Closes the gap round the cabin door of a robot that delivers food and parcels.

- Doorway: 296 × 452 mm with 11 mm corner radii, in a flat plastic face.
- Door: a flat aluminium panel that covers 7 mm of that face all round. It moves in squarely and stops 4.2 mm from the face.
- A small motor shuts the door. It can spare 15 N for the seal.
- The panel may be a few tenths of a millimetre out of parallel.
- Crumbs, spilt drinks and wiping; several thousand openings a year.
- Replaceable without tools; nothing may stick out into the doorway.

Yearly need: 1,500.

Force decides this part: 15 N spread over 1.5 m of seal rules out rubber profiles. Soft open-cell foam needs about 1.4 kPa at 30 percent squeeze.

The seal is 6 mm thick and is pressed to 4.2 mm, which is that 30 percent. The 1.8 mm of squeeze also takes up a panel that isn't quite parallel.

It is 6 mm wide, so it stays 1 mm inside the panel's edge. The area is about 8,980 mm², and the force 12.6 N, within the motor's allowance.

It is die-cut as one closed frame with an adhesive back, so there are no joints to leak or lift at the corners. The inner outline is the doorway's own, 296 × 452 mm with 11 mm corners, and nothing stands into the opening. The outer one is 308 × 464 mm. A worn seal is peeled off and a new one stuck on. Open cells soak up liquid, so it counts as a wearing part.

The part in CadQuery (millimetres):

```python
"""Door seal, drawn lying flat: x runs across the doorway from its middle, y is the height above the ground, and the adhesive back is at z = 0."""

import cadquery as cq

CABIN_HALF = 148
CABIN_Z = 432
CABIN_TOP = 884
CABIN_R = 11
DOORWAY_Z = (CABIN_Z + CABIN_TOP) / 2
SEAL_W = 6
SEAL_T = 6


def cabin_outline(grow):
    return (
        cq.Sketch()
        .rect(2 * (CABIN_HALF + grow), CABIN_TOP - CABIN_Z + 2 * grow)
        .vertices()
        .fillet(CABIN_R + grow)
        .reset()
    )


seal = cq.Workplane("XY", origin=(0, DOORWAY_Z, 0)).placeSketch(cabin_outline(SEAL_W)).extrude(SEAL_T)
opening = cq.Workplane("XY", origin=(0, DOORWAY_Z, 0)).placeSketch(cabin_outline(0)).extrude(SEAL_T)

result = seal.cut(opening)
```
